Inside a network plug, eight insulated wires of 0.6 mm have to enter eight blind channels at once. This part holds them in position while the plug's body is pushed over them, and stays inside.

The channels are at 1.02 mm pitch, symmetrical about the plug's middle, alternately 0.55 mm below and above a middle plane, with the leftmost one, seen from the plug's nose, below. They start at the end wall of a cavity. Measured from that wall, the part has the room from 0 to 2.6 mm; another insert follows. The cavity is 8.91 mm wide and 3.61 mm high at the wall, centred on the middle plane, and opens by 0.5° a side toward the rear, with corner radii of 0.3 mm at most.

An operator threads the wires from the rear and trims them to one length, 3.5 mm ahead of the part. No load after assembly. The wires carry 57 V, so it must insulate and be V-0, and their colours should show. One million a year.

A plain block does the job: 8.75 × 3.5 mm at the rear and 2.3 mm long, with 0.15 mm free at each end of its room and about 0.2 mm in width.

Eight 0.7 mm holes repeat the channels' pattern and leave each wire 0.1 mm to slide. Two rows leave 0.8 mm of plastic between neighbouring holes. Each hole opens at the rear into a cone 1.15 mm across and 0.35 mm deep, which catches the wire's end.

Clear V-0 polycarbonate insulates and lets the colours show. The block is injection moulded with a straight pull and half a degree of draft, and eight fine pins in the core half form the holes. Keeping it short keeps those pins short and stiff.

With so little play, a gate mark on an outer face would jam in the cavity. One lower corner is therefore cut back 0.5 mm over a height of 1.3 mm, and the gate goes there. The outermost hole on that side is in the upper row, so the cut stays clear of it.

The part in CadQuery (millimetres):

```python
"""Load bar. y counts from the plug's front face toward the rear, so the cavity's end wall is at y = 4.1; z = 0 is the middle plane."""

import cadquery as cq

DRAFT = 0.5
PLAY = 0.15
PINS = 8
PITCH = 1.02
FRONT_CAVITY_Y = 4.1
CHANNEL_D = 0.7
FUNNEL_D = 1.15
FUNNEL_L = 0.35
STAGGER = 0.55
PIN_X = [(pin - (PINS - 1) / 2) * PITCH for pin in range(PINS)]
PIN_Z = [-STAGGER, STAGGER] * (PINS // 2)
INSERT_W, INSERT_H, INSERT_R, LOAD_BAR_L = 8.75, 3.5, 0.5, 2.3
GATE_SINK, GATE_FLAT_H = 0.5, 1.3  # the gate's vestige stands on a sunk flat, clear of the housing's wall
LOAD_BAR_Y = FRONT_CAVITY_Y + PLAY


def across(y, z=0):
    """The plane square to the cable, with its origin at y and z; its normal points to the nose."""
    return cq.Workplane("XZ", origin=(0, y, z))


def wire_holes(y, depth, z=0):
    """Eight staggered holes, each with a lead-in at y."""
    pins = across(y, z).pushPoints(list(zip(PIN_X, PIN_Z)))
    funnel = cq.Solid.makeCone(FUNNEL_D / 2, CHANNEL_D / 2, FUNNEL_L)
    funnels = pins.eachpoint(lambda loc: funnel.moved(loc), useLocalCoordinates=True)
    return pins.circle(CHANNEL_D / 2).extrude(depth).union(funnels)


bar = (
    across(LOAD_BAR_Y + LOAD_BAR_L)
    .moveTo(INSERT_W / 2 - GATE_SINK, -INSERT_H / 2)
    .lineTo(INSERT_W / 2 - GATE_SINK, -INSERT_H / 2 + GATE_FLAT_H)
    .lineTo(INSERT_W / 2, -INSERT_H / 2 + GATE_FLAT_H)
    .lineTo(INSERT_W / 2, INSERT_H / 2 - INSERT_R)
    .tangentArcPoint((-INSERT_R, INSERT_R))
    .lineTo(-INSERT_W / 2 + INSERT_R, INSERT_H / 2)
    .tangentArcPoint((-INSERT_R, -INSERT_R))
    .lineTo(-INSERT_W / 2, -INSERT_H / 2 + INSERT_R)
    .tangentArcPoint((INSERT_R, -INSERT_R))
    .close()
    .extrude(LOAD_BAR_L, taper=DRAFT)
    .cut(wire_holes(LOAD_BAR_Y + LOAD_BAR_L, LOAD_BAR_L))
)

result = bar
```
